Lower shell of a 28 g toy quadcopter. Datum: body axis, x forward, z up; floor at z = -16 mm.

- Canopy and motor frame meet it at z = 0. Four 1.4 mm screws rise at (±12.5, ±11.4), heads 2.7 mm.
- Motors at (±25, ±25); 8 mm round arms run inward at 40° to x, and their upper halves belong to the frame. Frame hooks reach down to z = -7.1 on each motor's outer side, with catch faces at z = -5.5, 5.5 to 5.95 mm from its axis.
- Soft feet on the motors have a step at z = -4.1, radius 2.9 to 3.6 mm, to be kept from dropping.
- Battery, 26 x 17 x 6.5 mm, top at z = -1.9, passes through a door: 1.5 mm pins at x = 12.3, z = -11.6, ends at y = ±6.5, kept down by posts on the frame that end at z = -10.7; latch barb over z = -8.1 behind x = -22.6.
- Camera board 0.6 mm thick from x = 16.8; microSD card at x = 16.05 enters from below.
- Nose keys and a sliding switch stem cross the rim.
- Landing: 2.8 N on one foot.
- 100,000 a year.

Everything enters from above or below, so I part the shell flat at z = 0 and injection mould it in ABS with 0.9 mm walls. The arms' lower halves and a ring round each motor come with it.

The underside is flat at z = -13, which leaves 3 mm to the floor. Each ring ends at z = -5.4, where the frame's hook catches under it. Four ledges inside the ring stop 0.1 mm below the foot's step, so foot and motor cannot fall out.

The screws sit in 3 mm wells that leave 0.9 mm under their heads. The door's pins drop from above into open grooves 1.65 mm wide; two ledges over the opening's rear corners take a push on the shut door. Pairs of ribs hold the camera board upright. The card's slot is 11.8 x 1.6 mm, with a notch for a fingernail. Round the tail, a strip 0.7 mm high and 0.45 mm thick locates the canopy.

The part in CadQuery (millimetres):

```python
"""Belly. The lower shell, with the lower halves of the arms, the pods' rings and the battery bay"""

import math
import cadquery as cq

AXIS_Z = 16  # above the floor: the feet hold the belly 3 clear
BODY_R = 15
DOME_R = 17
TIP_X = 26.8
SHOULDER_R = 8
FLAT_Z = -13  # flat underside
WALL = 0.9
STOUT_WALL = 1
PLAY = 0.1  # between mouldings
DRAFT, SHUT_OFF = 1, 3  # on walls, and where steel closes on steel
SHELL_END_X = 21
LAP_H, LAP_HALF = 0.7, 9.5  # lap joint round the tail
DOME_X = TIP_X - DOME_R
ROTOR_PITCH = 50
ARM_R = 4
ARM_ANGLE = 40
ARM_BLEND = 0.5
ROOT_Y = 13.3  # inner end of the arms
RAIL_IN = 13.9
RAIL_OUT = 15.1
POD_R, POD_BORE_R = 5.35, 4.4
POD_TOP = 13
RING_DEPTH = 5.4  # lower ring of the pod
LUG_R, LUG_W, LUG_EDGE = 7.05, 7.2, 0.6  # on the lower ring; the pod's hook catches under it
HOOK_X = (4.5, 5.45)
HOOK_W = 3.8
POD_RIBS = (55, 125, -125, -55)
RIB, RIB_DRAFT = 0.8, 0.6
COLLAR_X, COLLAR_R = 19.9, 12.2  # trapped by the shells
KEY_H = 1.2  # a key on each side of the collar lies in a notch of the belly, under the canopy's rim
STEM_W = 2.4
STEM_Z = (-0.5, 3.3)
OVERTRAVEL = 0.3
SCREW_X, SCREW_Y = 12.5, 11.4
CLEAR_D = 1.7
WELL_D = 3
BAY_X, BAY_HALF, DOOR_GAP = (-19.2, 10), 8.9, 0.2
LEDGE_X = -17.9  # the door's rear corners shut on ledges
GUIDE_X, GUIDE_TOP = 3, -4  # ribs beside the cell
HINGE_X, HINGE_Z, KNUCKLE_R, HINGE_HALF = 12.3, -11.6, 1.4, 5
PIN_D = 1.5
PIN_L = 1.5
DOOR_T = 1.1
LATCH_W = 12
CATCH_X = -22.6
CATCH_Z = -8.1
CAMERA_BOARD_T = 0.6
CAMERA_BOARD_X = 16.8
CAMERA_BOARD_HALF = 10.8
SLOT_TOP = -1.5  # of the belly's ribs that hold the camera board upright
CARD_SLOT, NAIL_W = (1.6, 11.8), 10.4  # passes a microSD card of 1 x 11; a notch lets a fingernail reach its ridge
MOTOR_L = 15
SWITCH_TRAVEL = 1.5
FOOT_NECK_R = 2.9
FOOT_STEP = 1.2
CORNERS = [(1, 1), (1, -1), (-1, -1), (-1, 1)]
ARM_HEADINGS = [sy * (ARM_ANGLE if sx > 0 else 180 - ARM_ANGLE) for sx, sy in CORNERS]
PODS = [
    cq.Location((sx * ROTOR_PITCH / 2, sy * ROTOR_PITCH / 2, 0), (0, 0, 1), heading)
    for (sx, sy), heading in zip(CORNERS, ARM_HEADINGS)
]
SCREWS = [cq.Location((sx * SCREW_X, sy * SCREW_Y, 0)) for sx, sy in CORNERS]
MOTOR_Z = POD_TOP - WALL
CARD_X = CAMERA_BOARD_X - 0.75
LUG_X = HOOK_X[1] + 1.5 * PLAY
MOTOR_SEAT = AXIS_Z + MOTOR_Z - MOTOR_L
FAR = 100


def lean(height, angle=DRAFT):
    return height * math.tan(math.radians(angle))


def at(places, *shapes):
    """Copies of the shapes at every place."""
    return cq.Workplane().newObject([shape.val().moved(place) for place in places for shape in shapes])


def span(x, y, z):
    """A box between pairs of coordinates."""
    (x0, x1), (y0, y1), (z0, z1) = sorted(x), sorted(y), sorted(z)
    return cq.Workplane(origin=(x0, y0, z0)).box(x1 - x0, y1 - y0, z1 - z0, centered=False)


def turned(points):
    """A solid of revolution about z from (radius, z) corners."""
    return cq.Workplane("XZ").polyline([(-r, z) for r, z in points]).close().revolve(360, (0, 0), (0, 1))


def post(x, y, z, draft=DRAFT):
    """A drafted rib that has the sizes x and y at its tip z[1] and widens toward its root z[0]."""
    more = lean(abs(z[1] - z[0]), draft)
    width, depth = abs(x[1] - x[0]), abs(y[1] - y[0])
    return (
        cq.Workplane(origin=(sum(x) / 2, sum(y) / 2, z[0]))
        .rect(width + 2 * more, depth + 2 * more)
        .workplane(offset=z[1] - z[0])
        .rect(width, depth)
        .loft(ruled=True)
    )


def capsule(inset=0.0):
    """The round body, so far under its skin."""
    slope = math.asin((BODY_R - SHOULDER_R) / (DOME_R - SHOULDER_R))
    shoulder_x = DOME_X + (DOME_R - SHOULDER_R) * math.cos(slope)
    blend = (DOME_X + (DOME_R - inset) * math.cos(slope), (DOME_R - inset) * math.sin(slope))
    return (
        cq.Workplane(cq.Plane((0, 0, 0), (1, 0, 0), (0, 1, 0)))
        .moveTo(inset - TIP_X, 0)
        .radiusArc((-blend[0], blend[1]), DOME_R - inset)
        .radiusArc((-shoulder_x, BODY_R - inset), SHOULDER_R - inset)
        .lineTo(shoulder_x, BODY_R - inset)
        .radiusArc(blend, SHOULDER_R - inset)
        .radiusArc((TIP_X - inset, 0), DOME_R - inset)
        .close()
        .revolve(360, (0, 0), (1, 0))
    )


def hull(inset=0.0):
    """The capsule with its flat underside."""
    return capsule(inset).intersect(span((-FAR, FAR), (-FAR, FAR), (FLAT_Z + inset, FAR)))


def rods(radius, inner_y=ROOT_Y - 3):
    """Four rods along the arms, from the pods' axes inward to a distance from the middle plane."""
    rod = cq.Workplane(cq.Plane((0, 0, 0), (0, 0, 1), (-1, 0, 0))).circle(radius).extrude(ROTOR_PITCH * 0.6)
    return at(PODS, rod).combine().cut(cq.Workplane().box(FAR, 2 * inner_y, FAR))


def skin():
    """Body and arms as one solid, with the blend at each arm's root."""
    return (
        hull()
        .union(rods(ARM_R))
        .edges()
        .filter(lambda e: e.geomType() not in ("LINE", "CIRCLE") and ROOT_Y < abs(e.positionAt(0.5).y) < RAIL_OUT)
        .fillet(ARM_BLEND)
    )


def shell_end():
    """What is cut from the front of both shells to take the nose; its face leans back for draft."""
    back_x = SHELL_END_X - lean(BODY_R, 0.6)
    return (
        cq.Workplane("XZ")
        .polyline([(SHELL_END_X, 0), (back_x, -BODY_R), (FAR, -BODY_R), (FAR, BODY_R), (back_x, BODY_R)])
        .close()
        .extrude(BODY_R, both=True)
    )


def lap(outer, top):
    """A strip round the tail's rim, inside the skin by `outer`."""
    return (
        cq.Workplane(origin=(-DOME_X, 0, 0))
        .circle(DOME_R - outer)
        .circle(DOME_R - WALL)
        .extrude(top)
        .intersect(span((-FAR, -SHELL_END_X), (-LAP_HALF, LAP_HALF), (0, top)))
    )


def board_ribs(y, z, lead_in):
    """Two ribs with the camera board's slot between them; it opens as a funnel at their tips."""
    middle, half, thick = CAMERA_BOARD_X + CAMERA_BOARD_T / 2, CAMERA_BOARD_T / 2 + 1.5 * PLAY, lead_in + 0.4
    deep = math.copysign(0.6, z[0] - z[1])
    front, rear = [post((middle + side * half, middle + side * (half + thick)), y, z, RIB_DRAFT) for side in (1, -1)]
    funnel = (
        cq.Workplane("XZ", origin=(middle, 0, z[1]))
        .polyline([(-half - lead_in, 0), (half + lead_in, 0), (half - PLAY / 2, deep), (PLAY / 2 - half, deep)])
        .close()
        .extrude(FAR, both=True)
    )
    return [front.cut(funnel), rear.cut(funnel)]


def knob_notch(z):
    """The way for the switch knob's stem in the belly's rim"""
    half = (STEM_W + SWITCH_TRAVEL) / 2 + OVERTRAVEL
    return post((-half, half), (-RAIL_OUT - PLAY, -RAIL_IN + PLAY), z, SHUT_OFF)


def rim_notches():
    """Notches in the belly's rim for the switch knob and the nose cap's keys"""
    keys = [
        post(
            (COLLAR_X - 1.5 * PLAY, SHELL_END_X + PLAY),
            (side * (COLLAR_R - 1.5), side * (BODY_R - 1)),
            (1, -KEY_H - PLAY / 2),
            SHUT_OFF,
        )
        for side in (1, -1)
    ]
    return [knob_notch((1, STEM_Z[0] - PLAY)), *keys]


def door_opening():
    """The way through the belly; at the rear it ends under the ledges."""
    z = (FLAT_Z - 1, CATCH_Z + 0.5)
    hinge_end = HINGE_X + KNUCKLE_R + DOOR_GAP
    hinge_half = HINGE_HALF + DOOR_GAP
    return (
        span(BAY_X, (-BAY_HALF, BAY_HALF), z)
        .edges("|Z")
        .fillet(1.2)
        .union(span((hinge_end - HINGE_X, hinge_end), (-hinge_half, hinge_half), z))
        .cut(hull(DOOR_T).intersect(span((-FAR, LEDGE_X), (-FAR, FAR), (-FAR, 0))))
    )


def screw_well():
    return turned([(0, -BODY_R), (WELL_D / 2 + lean(BODY_R - WALL, 0.6), -BODY_R), (WELL_D / 2, -WALL), (0, -WALL)])


def ring_room():
    """The hollow of a pod's lower ring, with the way for the hook."""
    room = turned([(0, 0), (0, -RING_DEPTH), (POD_BORE_R - 0.02, -RING_DEPTH), (POD_BORE_R + 0.05, 0)])
    return room.union(post((POD_BORE_R - 1, LUG_X), (-HOOK_W / 2 - PLAY, HOOK_W / 2 + PLAY), (0, -RING_DEPTH)))


def pin_seats():
    """The groove in which the door's pins lie."""
    width = PIN_D + 1.5 * PLAY
    return (
        cq.Workplane("XZ", origin=(HINGE_X, 0, HINGE_Z + 1))
        .slot2D(2 + width, width, 90)
        .extrude(HINGE_HALF + PIN_L + DOOR_GAP, both=True)
    )


ring = turned([(0, 0), (0, -RING_DEPTH), (POD_R - 0.5, -RING_DEPTH), (POD_R - lean(RING_DEPTH), 0.5 - RING_DEPTH), (POD_R, 0)])
boss_r = WELL_D / 2 + RIB
boss = turned([(0, 0), (0, -BODY_R), (boss_r + lean(BODY_R, 0.6), -BODY_R), (boss_r, 0)])
lug_half = LUG_W / 2 - lean(RING_DEPTH)
lug = (
    turned([(0, 0), (0, -RING_DEPTH), (LUG_R - lean(RING_DEPTH), -RING_DEPTH), (LUG_R, 0)])
    .intersect(post((0, 2 * LUG_R), (-lug_half, lug_half), (0, -RING_DEPTH)))
    .edges(">Z and %CIRCLE")
    .fillet(LUG_EDGE)
)
ledge = span(
    (FOOT_NECK_R + 2 * PLAY, POD_BORE_R + 0.2),
    (-STOUT_WALL / 2, STOUT_WALL / 2),
    (-RING_DEPTH, MOTOR_SEAT - FOOT_STEP - AXIS_Z - PLAY),
)
inside = [at([place], boss) for place in SCREWS]
for side in (1, -1):
    inside += board_ribs((side * (CAMERA_BOARD_HALF - 1.2), side * BODY_R), (-BODY_R, SLOT_TOP), 0.3)
    inside.append(
        post(
            (GUIDE_X - RIB / 2, GUIDE_X + RIB / 2 - PLAY),
            (side * (BAY_HALF + 0.2), side * BODY_R),
            (-BODY_R, GUIDE_TOP),
            RIB_DRAFT,
        )
    )
    inside.append(
        span(
            (HINGE_X - PIN_D / 2 - WALL, HINGE_X + PIN_D / 2 + WALL),
            (side * (HINGE_HALF + DOOR_GAP), side * (HINGE_HALF + PIN_L + WALL)),
            (FLAT_Z, HINGE_Z + 0.3),
        )
    )
inside.append(span((CATCH_X - 2, CATCH_X + 1), (-LATCH_W / 2, LATCH_W / 2), (FLAT_Z, CATCH_Z)))
door_ledge = span(
    (BAY_X[0] - WALL, LEDGE_X), (-BAY_HALF - WALL, BAY_HALF + WALL), (FLAT_Z, CATCH_Z + 1)
).cut(hull(DOOR_T + WALL))
inside.append(door_ledge)

belly = (
    skin()
    .intersect(span((-FAR, FAR), (-FAR, FAR), (-FAR, 0)))
    .union(at(PODS, ring, lug))
    .cut(hull(WALL))
    .cut(shell_end())
    .cut(rods(ARM_R - WALL))
    .cut(at(PODS, ring_room()))
)
# under the foot, so that neither it nor the motor can drop out
belly = belly.union(at(PODS, *[ledge.rotate((0, 0, 0), (0, 0, 1), angle) for angle in POD_RIBS]))
belly = belly.union(lap(WALL / 2, LAP_H))
mid_wall = hull(WALL / 2)
for feature in inside:
    belly = belly.union(feature.intersect(mid_wall))
belly = (
    belly.cut(at(SCREWS, screw_well()))
    .cut(at(SCREWS, cq.Workplane().circle(CLEAR_D / 2).extrude(-WALL)))
    .cut(door_opening())
    .cut(
        span(
            (CATCH_X, LEDGE_X + 1),
            (-LATCH_W / 2 - DOOR_GAP, LATCH_W / 2 + DOOR_GAP),
            (FLAT_Z - 1, CATCH_Z + 1),
        )
    )
)
for notch in [pin_seats(), *rim_notches()]:
    belly = belly.cut(notch)

# slot for a microSD card
card_slot = (
    cq.Workplane(origin=(CARD_X, 0, FLAT_Z))
    .rect(*CARD_SLOT)
    .extrude(2 * WALL)
    .edges("|Z")
    .fillet(0.4)
    .union(span((HINGE_X, CARD_X), (-NAIL_W / 2, NAIL_W / 2), (FLAT_Z, FLAT_Z + 2 * WALL)))
)
belly = belly.cut(card_slot)

result = belly
```
